- Keeps twelve leads off a hollow shaft that spins round them at up to 3750 rpm, in the first joint of a small robot arm.
- Datum: the flat underside of the shoulder casting, where the joint's reducer bolts on.
- The sleeve hangs from the casting and turns with it. Its seat is a 34 mm bore with its floor 9.5 mm above the datum and a 23 mm lead hole beyond. The reducer's pilot closes the seat 3 mm above the datum.
- The shaft's bore is 21 mm. Its pulley ends 121.5 mm below the datum.
- A grommet on the fixed base begins 127.5 mm below the datum and must not be touched.
- The leads fill an 18.2 mm circle.
- A rubber bush, 25 mm across and 3 mm thick, must be held against the seat's floor, squeezed to 2.5 mm.
- Dry, greased surroundings. 500 a year.

The leads need 18.2 mm and the shaft leaves 21 mm, so the tube has to be thin. I make the bore 18.5 mm and the outside 20.2 mm. That leaves a 0.85 mm wall and a 0.4 mm running gap all round.

It is drilled and turned from 6061-T6 bar, since every surface is round. The edges are broken so that they don't cut the leads, and the part is anodised.

The head is 0.04 mm over its 34 mm seat, a light press. It is 6.4 mm thick in a 6.5 mm space, so the reducer's pilot shuts it in and no screws are needed. A recess in the head, 25 mm across and 2.5 mm deep, takes the bush and sets its squeeze.

The length is 136 mm. The tube ends 5 mm below the pulley, so no lead can touch a spinning edge, and 1 mm above the grommet.

CAD program (build123d, mm):

```python
"""Base cable sleeve. z = 0 is the head's face on the seat's floor, 9.5 mm above the datum, and z runs down the tube."""

from collections import namedtuple
from build123d import *

SHOULDER_HEIGHT = 330
YOKE = Pos(0, 0, SHOULDER_HEIGHT)
LEAD = 0.5  # lead-in chamfers
PRESS = 0.02
Hat = namedtuple("Hat", "flange_d flange circle screws screw hub_d hub hub_circle hub_screws pilot pilot_height dowel shaft bore shaft_length")
HAT_20 = Hat(90, 18, 82, 8, 4, 70, 24, 62, 8, 50, 3, 4, 30, 21, 15)


def on(way, x=0.0, y=0.0, z=0.0, turn=0.0):
    """A place on a face that looks along way, such as "+Y"."""
    normal = Vector(*(float(way[0] + "1") * (way[1] == axis) for axis in "XYZ"))
    return Location(Plane((x, y, z), (0, 1, 0) if way[1] == "X" else (1, 0, 0), normal)) * Rot(0, 0, turn)


def up(place, height):
    return place * Pos(0, 0, height)


def chamfered(profile):
    """The corners (r, z) of a turned section; a third number chamfers that corner."""
    corners = []
    for before, corner, after in zip(profile[-1:] + profile[:-1], profile, profile[1:] + profile[:1]):
        here = Vector(*corner[:2])
        ends = [here + (Vector(*other[:2]) - here).normalized() * corner[2] for other in (before, after)] if corner[2:] else [here]
        corners += [(p.X, p.Y) for p in ends]
    return corners


def half_section(profile):
    return Face(Wire.make_polygon([(r, 0, z) for r, z in chamfered(profile)]))


def machine(features):
    """Takes the features off the part being built."""
    for feature in features:
        tool = feature.solid()
        add([place * tool for place in feature.places], mode=Mode.SUBTRACT)


J1_FACE = 160
J1_SEAT = 57
GUARD_POSTS, GUARD_POST = [on("-Z", x, y, J1_SEAT - 2) for x, y in ((-43, 0), (36, -33), (36, 33))], 25
J1_FLANGE = on("-Z", z=J1_FACE - SHOULDER_HEIGHT)
SLEEVE_HEAD, SLEEVE_BORE = {1: 34, 4: 25}, {1: 18.5, 4: 11.6}
BUSH_D = {1: 25, 4: 20}
BUSH_GAP = {1: 2.5, 4: 3.5}
GUARD = on("-Z", z=GUARD_POSTS[0].position.Z - GUARD_POST)


def sleeve_section(axis, hat, mouth, head, length):
    """A tube that keeps the leads off the fast shaft and reaches past its pulley. The reducer's pilot shuts its head in."""
    outside, tight = (hat.bore - 0.8) / 2, (SLEEVE_HEAD[axis] + 2 * PRESS) / 2
    return [*mouth, (tight, 0, LEAD), (tight, head), (outside, head), (outside, length, 0.2), (SLEEVE_BORE[axis] / 2, length, 0.4)]


GUIDE_LIP = 2.5  # the grommet's flanges, each side of the belt guard
BASE_SLEEVE = up(J1_FLANGE, -HAT_20.pilot_height - 6.5)
BASE_SLEEVE_LENGTH = (YOKE * BASE_SLEEVE).position.Z - GUARD.position.Z - GUIDE_LIP - 1
BASE_SLEEVE_SECTION = sleeve_section(1, HAT_20, [(SLEEVE_BORE[1] / 2, BUSH_GAP[1], LEAD), (BUSH_D[1] / 2, BUSH_GAP[1]), (BUSH_D[1] / 2, 0, 0.3)], 6.4,
                                     BASE_SLEEVE_LENGTH)
profile = BASE_SLEEVE_SECTION
features = ()

with BuildPart() as p:
    revolve(half_section(profile), Axis.Z)
    machine(features)

result = p.part
```
